An electrical cabinet, 776.2 × 638.2 inside, needs something behind its front lips for the door to close against. The door is 714 × 576 and has folded edges that squeeze a foam gasket 12 wide; the gasket must lie flat and unbroken under these edges. The door's lock sits 328 to one side of the middle and turns a cam that reaches 33 outward, which has to catch behind the same part. A plate of switchgear, 684 × 510, goes in through the front after welding. Indoors, dusty, 60 cabinets a year.

A flat frame does all of this in one piece. It fills the cabinet's inside, 776.2 × 638.2, and is welded to the walls there.

Its opening is 690 × 552. That lets the switchgear plate through with 3 to spare at each end, and still leaves about 5 of metal inside the gasket's inner edge. The lock's cam reaches 361 from the middle and the frame's edge stands at 345, so 16 of the cam catches behind it.

Cut whole from 1.9 mm DC01 sheet, the frame has no joint under the foam, where four welded strips would leave steps. It is laser-cut and needs no bends; the border is 43 wide all round. It is powder-coated with the cabinet, after welding.

CAD program (build123d, mm):

```python
"""Door stop. A frame behind the lips: it carries the door's gasket, and the lock's cam goes behind it."""

import math
from build123d import *

SHEET = 1.9
CABINET_H = 642
CABINET_W = 780
CABINET_LIP = 30
DOOR_GAP = 3
DOOR_W, DOOR_H = CABINET_W - 2 * (CABINET_LIP + DOOR_GAP), CABINET_H - 2 * (CABINET_LIP + DOOR_GAP)
DOOR_LAP = 12


def outline(points):
    """A face through (x, y) or (x, y, corner radius), looking along +z."""
    runs = []
    for before, point, after in zip([points[-1], *points], points, [*points[1:], points[0]]):
        p = Vector(*point[:2])
        if len(point) < 3:
            runs.append([p])
            continue
        a, b = (Vector(*before[:2]) - p).normalized(), (Vector(*after[:2]) - p).normalized()
        half = math.acos(a.dot(b)) / 2
        leg = point[2] / math.tan(half)
        runs.append([p + a * leg, p + (a + b).normalized() * (point[2] / math.sin(half) - point[2]), p + b * leg])
    edges = []
    for run, following in zip(runs, [*runs[1:], runs[0]]):
        if len(run) == 3:
            edges.append(Edge.make_three_point_arc(*run))
        if (following[0] - run[-1]).length > 1e-6:
            edges.append(Edge.make_line(run[-1], following[0]))
    face = Face(Wire(edges))
    return face if face.normal_at().Z > 0 else -face


def oblong(w, h, r=0, at=(0, 0, 0)):
    return Pos(*at) * outline([(x * w / 2, y * h / 2, r)[: 3 if r else 2] for x, y in ((1, -1), (1, 1), (-1, 1), (-1, -1))])


with BuildPart() as part:
    extrude(oblong(CABINET_W - 2 * SHEET, CABINET_H - 2 * SHEET), SHEET)
    extrude(oblong(DOOR_W - 2 * DOOR_LAP, DOOR_H - 2 * DOOR_LAP, 5), SHEET, mode=Mode.SUBTRACT)

result = part.part
```
